- At the tip of each drone arm, this part holds two lift motors back to back and a spray lance below them.
- Datum: where arm axis and rotor axis cross.
- Motors: seats 48 mm above and below. Each has a 42 × 2 mm spigot and a 3 mm flange with four M5 × 10 screws on a 56 mm circle.
- Arm tube: 45 mm outside, ends 32 mm inboard, cross-drilled from above and below at 56 mm for M5.
- Lance tube: 20 mm, on the rotor axis from below, its top at −33 mm, with a locking hole on the outboard side at −37 mm.
- Pod cover: M3 screws 18 mm outboard, 38 mm to each side, 43 mm up and down. Inside radius is 71 mm at mid-height, 57 mm at the ends.
- An 8 mm hose elbow slides in from outboard; supply leads come out of the arm tube and leave to both sides.
- Loads: 410 N upward; 15 N m from each motor.
- Spray and washing. 20,000 a year.

Two motors must share one axis while hose and leads get in between them. That calls for an open cage, which I die-cast in A380 with three slides.

The end plates are 5 to 6 mm thick, so each M5 screw has at least 5 mm of thread. Two side walls, 3 to 4 mm thick, join them, drawn in from 76 mm across at the ends to 58 mm at the waist. Windows there let the supply leads out, and the open outboard side admits the hose elbow.

The tube's socket runs from 76 to 32 mm inboard. Its 45.2 mm bore leaves a bond line of about 6,200 mm², and two M5 screws lock it. Thrust puts only 410 N × 54 mm = 22 N m on the middle of the socket.

Both motor faces, their registers and the tube and lance bores are milled. As cast, the faces would not be parallel enough for a common rotor axis.

The model, in FreeCAD:

```python
"""Motor mount."""

import math
import FreeCAD as App
import Part
from FreeCAD import Vector

TUBE_D = 45
DRAFT = 1
DIE_DRAFT = 1.5
PITCH = {2.5: 0.45, 3: 0.5, 4: 0.7, 5: 0.8, 6: 1, 8: 1.25}  # ISO 261 coarse
MOUNT_HALF, MOUNT_END_R, MOUNT_WAIST_R, MOUNT_FLAT, MOUNT_WAIST, MOUNT_PLATE, MOUNT_WALL = 48, 48, 40, 38, 29, 7, 4.5
BULKHEAD_X, SOCKET_END, SOCKET_D, TUBE_STOP = -25, -76, 54, -32
TUBE_SEAT = TUBE_D + 0.2  # bond line
STOCK = 0.6  # left on cast faces that are machined
MOTOR_BOLT_R, SPIGOT_D, SPIGOT_H = 28, 42, 2
POD_LOCK_X, POD_LOCK_Z = -56, 28.5
MOUNT_WINDOW = (-20, 14, -13, 13)
MOUNT_LATTICE = [[(-19, 18), (-19, 36), (-5, 27)], [(17, 18), (17, 36), (3, 27)], [(-12, 17), (10, 17), (-1, 24)]]
BARREL_SCREW = (18, 43)
SPINDLE_D = 20
SPINDLE_TOP = -33
SPINDLE_LOCK_Z = -37
X, Y, Z = Vector(1, 0, 0), Vector(0, 1, 0), Vector(0, 0, 1)
BOTH = (1, -1)


def sin(angle):
    return math.sin(math.radians(angle))


def cos(angle):
    return math.cos(math.radians(angle))


def tan(angle):
    return math.tan(math.radians(angle))


def level(z):
    """Sketch plane (x, y) at height z."""
    return App.Placement(Z * z, App.Rotation())


def front(y):
    """Sketch plane (x, z) at y."""
    return App.Placement(Y * y, App.Rotation(X, 90))


def flank(x):
    """Sketch plane (y, z) at x."""
    return App.Placement(X * x, App.Rotation(Vector(1, 1, 1), 120))


def ring_of(count, radius, start=0):
    return [(radius * cos(start + k * 360 / count), radius * sin(start + k * 360 / count)) for k in range(count)]


def corners(u, v):
    return [(u, v), (-u, v), (-u, -v), (u, -v)]


def rectangle(u0, u1, v0, v1):
    """The corners of a rectangle between limits."""
    return [(u0, v0), (u1, v0), (u1, v1), (u0, v1)]


def outline(points, plane, radius=0, grow=0):
    """Wire: a polygon, its corners rounded, then offset outward by grow."""
    points = [Vector(u, v, 0) for u, v in points]
    if sum(points[k - 1].cross(points[k]).z for k in range(len(points))) < 0:
        points.reverse()  # counterclockwise
    bends = []
    for k, point in enumerate(points):
        a = (point - points[k - 1]).normalize()
        b = (points[(k + 1) % len(points)] - point).normalize()
        miter = Vector(a.y + b.y, -a.x - b.x, 0) * (1 / (1 + a.dot(b)))
        corner = point + miter * grow
        if radius:
            turn = a.cross(b).z
            convex = 1 if turn > 0 else -1
            r = radius + convex * grow
            reach = r * abs(turn) / (1 + a.dot(b))
            middle = corner - miter * (convex * r * (1 - 1 / miter.Length))
            bends.append((corner - a * reach, middle, corner + b * reach))
        else:
            bends.append((corner, corner, corner))
    edges = []
    for k, (start, middle, end) in enumerate(bends):
        edges.append(Part.LineSegment(bends[k - 1][2], start).toShape())
        if radius:
            edges.append(Part.Arc(start, middle, end).toShape())
    wire = Part.Wire(edges)
    wire.Placement = plane
    return wire


def pad(points, plane, way, draft=0, radius=0):
    """Extrudes a polygon by the vector way, narrowing by the draft."""
    root = outline(points, plane, radius)
    end = outline(points, plane, radius, -way.Length * tan(draft))
    end.translate(way)
    return Part.makeLoft([root, end], True, True)


def turned(profile, at=Vector(0, 0, 0), along=Z):
    """Revolves a profile of (radius, height) about an axis."""
    section = Part.Face(Part.makePolygon([Vector(r, 0, h) for r, h in profile + profile[:1]]))
    solid = section.revolve(Vector(0, 0, 0), Z, 360)
    solid.Placement = App.Placement(at, App.Rotation(Z, along))
    return solid


def boss(at, along, d, height, draft):
    """A round boss, or a cored hole, of diameter d at its root."""
    return Part.makeCone(d / 2, d / 2 - height * tan(draft), height, at, along)


def spare_depth(d):
    """How much deeper than its thread a tapped hole is drilled."""
    return 2 * PITCH[d]


def tapped(at, along, d, depth):
    """Cutter for a tapped hole; threads are plain, at the major diameter."""
    r = d / 2
    core, end = r - PITCH[d] / 2, depth + spare_depth(d)
    return turned([(0, 0), (r, 0), (r, depth), (core, depth), (core, end), (0, end + 0.6 * core)], at, along)


MOTOR_BOLTS = ring_of(4, MOTOR_BOLT_R, 45)
MOUNT_HOLES = [*((Vector(x, y, s * MOUNT_HALF), Z * -s, 5, 9.5) for x, y in MOTOR_BOLTS for s in BOTH),
               *((Vector(BARREL_SCREW[0], s * MOUNT_FLAT, t * BARREL_SCREW[1]), Y * -s, 3, 8) for s, t in corners(1, 1)),
               *((Vector(POD_LOCK_X, 0, s * (POD_LOCK_Z + 0.1)), Z * -s, 5, 8.5) for s in BOTH),
               (Vector(14.5, 0, SPINDLE_LOCK_Z), X * -1, 4, 7)]


def mount_windows(side):
    way = Y * (side * 22)
    lattice = [pad([(x, up * z) for x, z in points], front(side * 25), way, -2, 1.5) for points in MOUNT_LATTICE for up in BOTH]
    return [pad(rectangle(*MOUNT_WINDOW), front(side * 21), way, -2, 5), *lattice]


def spindle_cores():
    """The pilot of the spindle's seat, and the pocket that cores out the rib round it."""
    foot = -MOUNT_HALF - 2
    return [boss(Z * foot, Z, SPINDLE_D - 0.5, 14.5, 2), pad(rectangle(-25, -12, -10, 10), level(foot), Z * 13, 3, 2)]


def mount_casting():
    """An hourglass cage, open outward, with the tube's socket on its bulkhead."""
    top, under = MOUNT_HALF + 1.1, MOUNT_HALF - MOUNT_PLATE
    half = [(MOUNT_FLAT, -top), (MOUNT_FLAT, -under), (MOUNT_WAIST, 0), (MOUNT_FLAT, under), (MOUNT_FLAT, top)]
    room = [(MOUNT_FLAT - MOUNT_WALL, -under - 1), (MOUNT_WAIST - MOUNT_WALL, 0), (MOUNT_FLAT - MOUNT_WALL, under + 1)]
    hourglass = half + [(-y, -z) for y, z in half]
    right, left = [pad(hourglass, flank(0), X * (side * 50), DRAFT) for side in BOTH]
    casting = right.fuse(left).removeSplitter()
    casting = casting.common(turned([(0, -top - 1), (MOUNT_END_R, -top - 1), (MOUNT_END_R, 2 - under), (MOUNT_WAIST_R, -2), (MOUNT_WAIST_R, 2), (MOUNT_END_R, under - 2), (MOUNT_END_R, top + 1), (0, top + 1)]))
    casting = casting.cut(pad(room + [(-y, -z) for y, z in room], flank(BULKHEAD_X), X * 80, -DRAFT, 2))
    casting = casting.cut(pad(rectangle(-50, 50, -under - 2, under + 2), flank(BULKHEAD_X - 4), X * -30, -DIE_DRAFT, 2))
    rib = pad([(-13, SPINDLE_TOP), (13, SPINDLE_TOP), (13.5, -44), (-13.5, -44)], flank(BULKHEAD_X - 1), X * (15.5 - BULKHEAD_X), DRAFT)
    socket = boss(X * (BULKHEAD_X - 3), X * -1, SOCKET_D + 0.7, BULKHEAD_X - 3 - SOCKET_END, 0.7)
    lock = pad(rectangle(-5.6, 5.6, -POD_LOCK_Z - 0.3, POD_LOCK_Z + 0.3), flank(BULKHEAD_X - 3), X * (POD_LOCK_X - BULKHEAD_X - 4), 0.7)
    for part in (rib, socket, lock):
        casting = casting.fuse(part).removeSplitter()
    bore = turned([(0, SOCKET_END), (TUBE_D / 2 - 0.2, SOCKET_END), (TUBE_D / 2 - 1, TUBE_STOP - STOCK), (20, TUBE_STOP - STOCK), (19.7, BULKHEAD_X), (0, BULKHEAD_X)], along=X)
    casting = casting.cut(bore)
    return casting.cut(mount_windows(1) + mount_windows(-1) + spindle_cores()).removeSplitter()


mount = mount_casting()
for side in BOTH:
    end = Z * (side * MOUNT_HALF)
    mount = mount.cut(Part.makeCylinder(60, 3, end, Z * side))
    mount = mount.cut(Part.makeCylinder(SPIGOT_D / 2, SPIGOT_H + 0.2, end, Z * -side))
mount = mount.cut(Part.makeCylinder(TUBE_SEAT / 2, 50, X * TUBE_STOP, X * -1))
mount = mount.cut(Part.makeCylinder((SPINDLE_D + 0.05) / 2, 20, Z * -MOUNT_HALF, Z))
mount = mount.cut([tapped(*hole) for hole in MOUNT_HOLES])

result = mount.removeSplitter()
Part.show(result)
```
